Behind a window in a robot's cast turret sits a small circuit card with the battery that keeps the position memory alive. Someone changes the cell every couple of years, in a welding shop, and should be able to take card and closure out together. The window is 66 mm wide and 86 high, in a flat face of 93 x 113 mm with four M4 threads on 76 x 96. The card, 54 x 76 mm, stands on four M3 threaded posts, 34 x 36 apart about the window's centre and 14 mm long. Spatter and dust must stay outside. Make it for 1,500 robots a year, one each.

If the closure carries the card, four screws release both, and the cell is changed in the hand, with the card still plugged in. So this is a flat plate with two hole patterns: four 4.5 mm holes for the turret's screws and four 3.4 mm holes through which the posts are screwed on from outside.

At 90 x 110 mm it overlaps the window by 12 mm all round, enough to keep spatter out, and stays within the flat face. It has no seal, so fine dust is to be tested. The corners have a 7 mm radius.

The card weighs next to nothing. Two millimetres of DC01 sheet stay flat between screws 96 mm apart and withstand spatter that would mark a plastic lid. Laser cutting needs no tool, and paint finishes it.

CAD program (FreeCAD, mm):

```python
"""Battery door."""

import FreeCAD as App
import Part
from FreeCAD import Vector


def grid(us, vs):
    return [(u, v) for u in us for v in vs]


def corners(u, v):
    return grid((-u / 2, u / 2), (-v / 2, v / 2))


CLEAR = {3: 3.4, 4: 4.5, 5: 5.5, 6: 6.6, 8: 9, 10: 11, 12: 13.5, 14: 15.5, 16: 18}  # ISO 273, medium, except M16, which has 17.5 there
DOOR_SIZE = (90, 110)
DOOR_THICK = 2
DOOR_BOLTS = (corners(76, 96), 4)
CARD_HOLES = corners(34, 36)
POST_BOLTS = (CARD_HOLES, 3)


def drill(shape, *patterns):
    holes = [
        Part.makeCylinder(CLEAR[m] / 2, DOOR_THICK, Vector(x, y, 0))
        for points, m in patterns
        for x, y in points
    ]
    return shape.cut(holes)


width, height = DOOR_SIZE
door = Part.makeBox(width, height, DOOR_THICK, Vector(-width / 2, -height / 2, 0))
upright = [e for e in door.Edges if e.BoundBox.ZLength > DOOR_THICK / 2]
door = door.makeFillet(7, upright)
door = drill(door, DOOR_BOLTS, POST_BOLTS)

result = door
Part.show(result)
```
